The feed screw of a doll-moving linkage pushes on the lower end of this lever; the upper end works the linkage.

Datum: main pivot, on the face toward its holder.

- Main pivot and upper pivot, 80 mm above: each an 8 mm pin with two 608 bearings (22 mm outside, 7 mm wide), 25 mm over both, starting at the datum face; a 12 mm sleeve lies between them, and a washer with screw head needs another 4.8 mm
- Nut, 70 mm below the main pivot: 24 mm long, 28 mm high, 21.2 mm wide, with a 12 mm trunnion on each side, 30 mm over both
- The nut can't be split, so a separate 4 mm plate carries its far trunnion; this plate starts 15 mm below the pivot and has M4 screws at (−7, −21), (7, −21) and (0, −35)
- Push: 400 N, 800 N at starting
- 10 a year

The trunnions need support on both sides, yet the nut must go in sideways. So the lever is a fork with one prong of its own, and the 4 mm plate is the other.

I mill it from 6061-T6, 30 mm wide and 25 mm deep, with round ends. The depth leaves 1.5 mm of wall at the 22 mm bearing seats. The bending there is 800 N x 70 mm = 56 N m; over about 1,580 mm³ that is 35 MPa.

The fork opens 40 mm below the pivot and is 22 mm wide, 0.4 mm more than the nut on each side. The prong is 4 mm thick. It carries half the push over 30 mm: 12 N m, over 4 x 25² / 6 = 417 mm³, or 29 MPa. The plate sits in a 4 mm step, flush with the lever.

One bearing of each pair starts at the datum face. The other is sunk 5 mm, which hides washer and screw. Between them a 12.5 mm bore keeps the sleeve in line until the pin comes.

The model, in FreeCAD:

```python
"""Drive lever."""

import math
import FreeCAD as App
import Part
from FreeCAD import Vector

LEAD_IN = 0.4  # at the mouth of every seat
CORE = {2: 1.6, 2.5: 2.05, 3: 2.5, 4: 3.3, 5: 4.2}  # tap drills
RUN_OUT = {2: 1, 2.5: 1, 3: 1, 4: 1.5, 5: 1.5}  # thread beyond a screw's tip
CHIP_ROOM = {2: 1, 2.5: 1.5, 3: 1.5, 4: 2, 5: 2}  # drilled beyond the thread
DRILL_POINT = 140
TIGHT = 0.02  # seats of bearings and pressed dowels lie so much under size
BEARINGS = {"608": (8, 22, 7, 12.5), "626": (6, 19, 6, 10.2), "6201": (12, 32, 10, 18.4), "6902": (15, 28, 7, 19.2)}  # bore, outside, width, inner ring
LINK_L = 80
LINK_T = 25
LEVER_L = 70
REAR_LINK_W = 30
FORK_ROOT, PRONG_T, LEVER_PLATE_TOP = 40, 4, 15  # one prong of the lever's fork is a plate
LEVER_HOLES = [(-7, -21), (7, -21), (0, -35)]
SEAT_LIP = 1
SEAT_RELIEF = 18
SLEEVE_GUIDE = 12.5  # keeps the sleeve between two bearings in line until its pin comes
PIVOT_BEARING = BEARINGS["608"]
REAR_SPAN = 25  # over the two bearings of each pivot
NUT_PIN_D = 12
LEVER_SCREW_D, LEVER_SCREW_L = 4, 12  # ISO10642


def tan(degrees):
    return math.tan(math.radians(degrees))


X = Vector(1, 0, 0)


def bore(body, point, way, d, depth, lead_in=0):
    """A flat-bottomed hole from point, its mouth facing way."""
    body = body.cut(Part.makeCylinder(d / 2, depth, point, -way))
    if lead_in:
        body = body.cut(Part.makeCone(d / 2 + lead_in, d / 2, lead_in, point, -way))
    return body


def drill(body, point, way, d, depth):
    """A blind hole that ends in the drill's point."""
    body = bore(body, point, way, d, depth)
    return body.cut(Part.makeCone(d / 2, 0, d / 2 / tan(DRILL_POINT / 2), point - way * depth, -way))


def tap(body, point, way, d, depth):
    body = bore(body, point, way, d, depth)
    return drill(body, point, way, CORE[d], depth + CHIP_ROOM[d])


def bearing_seats(body, z, width, span):
    """A 608 from each face of a link, span apart over both; their shoulders are as far apart as their sleeve is long."""
    _, outside, wide, _ = PIVOT_BEARING
    body = bore(body, Vector(0, 0, z), X, SLEEVE_GUIDE, width)
    for x, way, depth in ((0, X, wide), (-width, -X, width - span + wide)):
        mouth = Vector(x, 0, z)
        body = bore(body, mouth, way, SEAT_RELIEF, depth + SEAT_LIP)
        body = bore(body, mouth, way, outside - TIGHT, depth, LEAD_IN)
    return body


def link_outline(low, high, x=0):
    """A link's round-ended side, between two centres on its z axis."""
    r = LINK_T / 2
    a, b = Vector(x, -r, low), Vector(x, r, low)
    c, d = Vector(x, r, high), Vector(x, -r, high)
    return Part.Face(Part.Wire([
        Part.Arc(a, Vector(x, 0, low - r), b).toShape(),
        Part.LineSegment(b, c).toShape(),
        Part.Arc(c, Vector(x, 0, high + r), d).toShape(),
        Part.LineSegment(d, a).toShape(),
    ]))


lever = link_outline(-LEVER_L, LINK_L).extrude(Vector(-REAR_LINK_W, 0, 0))
for depth, top in ((PRONG_T, LEVER_PLATE_TOP), (REAR_LINK_W - PRONG_T, FORK_ROOT)):  # the plate's seat, the fork
    corner = Vector(-REAR_LINK_W - depth, -LINK_T, -top - LEVER_L)
    lever = lever.cut(Part.makeBox(2 * depth, 2 * LINK_T, LEVER_L, corner))
for z in (0, LINK_L):
    lever = bearing_seats(lever, z, REAR_LINK_W, REAR_SPAN)
lever = bore(lever, Vector(-PRONG_T, 0, -LEVER_L), -X, NUT_PIN_D, PRONG_T, LEAD_IN)
for y, z in LEVER_HOLES:
    mouth = Vector(-REAR_LINK_W + PRONG_T, y, z)
    lever = tap(lever, mouth, -X, LEVER_SCREW_D, LEVER_SCREW_L - PRONG_T + RUN_OUT[LEVER_SCREW_D])

result = lever.removeSplitter()
Part.show(result)
```
